A portable pump set of about 30 kg stands on rubber feet on the cart. This part holds its front edge down and stops it sliding sideways. Another fastener holds the rear.

Datum: an M6 thread in the platform's top, with distances rearward and up.
- The set's front tube, 22 mm thick, begins 24 mm behind the thread.
- Its base plate has its top at 35 mm. The front lip has a notch 27 mm wide, running from 20.5 to 30.5 mm back.
- A rubber pad 14 mm long goes on the plate, centred 38 mm back, and is 1.7 mm thick when squeezed.

A hard bump may lift the set with its own weight, 300 N, all on this part. The engine shakes it constantly. One is needed per cart, 50 a year.

The part must rise from the platform, pass the tube and reach over the base plate, so it is a strap with two opposite bends.

It is 26 mm wide and fits the 27 mm notch with 0.5 mm a side, and that is what stops sideways sliding. The upright stands 0.5 mm in front of the tube. The tongue's underside is at 36.7 mm, the plate's 35 plus the squeezed pad, and it runs back to 45.5 mm to cover the pad fully.

The weak spot is the screw hole. 300 N at 38 mm makes 11.4 N m on a section 19.4 × 4 mm, or 220 MPa. S235 would be almost at its limit, so I use S355. Laser cutting and a joggle on the brake make it. The 6.6 mm hole leaves flat metal round it for a locking washer, which the engine's shaking calls for.

The model, in build123d:

```python
"""Front clip."""

from build123d import *

CUT = Mode.SUBTRACT
PLATFORM_Z = 651
CRADLE_D = 22
CRADLE_L = 204
PAD_H = 10
CRADLE_Z = PLATFORM_Z + PAD_H + CRADLE_D / 2
BASE_T = 3
BASE_Z = CRADLE_Z + CRADLE_D / 2 + BASE_T
CLIP_W = 26
CLIP_T = (4, 3)
FRONT_CLIP = (50, -137)
CLIP_PLAY = 0.5
CLIP_PAD_FIT = 1.7


def rod(d, a, b, mode=Mode.ADD):
    a, b = Vector(a), Vector(b)
    with Locations(Plane((a + b) / 2, z_dir=b - a)):
        Cylinder(d / 2, (b - a).length, mode=mode)


def disc(d, z0, z1, mode=Mode.ADD):
    rod(d, (0, 0, z0), (0, 0, z1), mode)


def outline(corners, plane=Plane.XY):
    """A face from corners (x, y) or (x, y, radius)."""
    with BuildSketch(mode=Mode.PRIVATE) as sketch:
        Polygon(*[c[:2] for c in corners], align=None)
        for x, y, r in (c for c in corners if len(c) > 2):
            fillet(sketch.vertices().sort_by_distance((x, y, 0))[0], r)
    return plane * sketch.sketch.face()


def prism(corners, start, end, plane=Plane.XY, mode=Mode.ADD):
    extrude(outline(corners, plane.offset(start)), end - start, dir=plane.z_dir, mode=mode)


def folded(line, t, r=None):
    """Corners of a sheet's section: the metal lies to the left of the line, and square bends have the inside radius r."""
    r = r or t
    ways = [(Vector(b) - Vector(a)).normalized() for a, b in zip(line, line[1:])]
    near, far = [], []
    for k, (x, y) in enumerate(line):
        beside = ways[max(k - 1, 0):k + 1]
        radii = [(), ()] if len(beside) == 1 else [(r + t,), (r,)][::1 if beside[0].cross(beside[1]).Z > 0 else -1]
        near.append((x, y, *radii[0]))
        far.append((x - t * sum(w.Y for w in beside), y + t * sum(w.X for w in beside), *radii[1]))
    return near + far[::-1]


t = CLIP_T[0]
wide = CLIP_W
reach = -FRONT_CLIP[1] - (CRADLE_L + CRADLE_D) / 2 - CLIP_PLAY
high = BASE_Z - PLATFORM_Z
lap = 22
hook = 0

high += CLIP_PAD_FIT
with BuildPart() as clip:
    prism(folded([(-11, 0), (reach, 0), (reach, high), (reach + lap, high)] + [(reach + lap, high - hook)] * bool(hook), t), -wide / 2, wide / 2, Plane.YZ)
    disc(6.6, 0, t, CUT)

result = clip.part
```
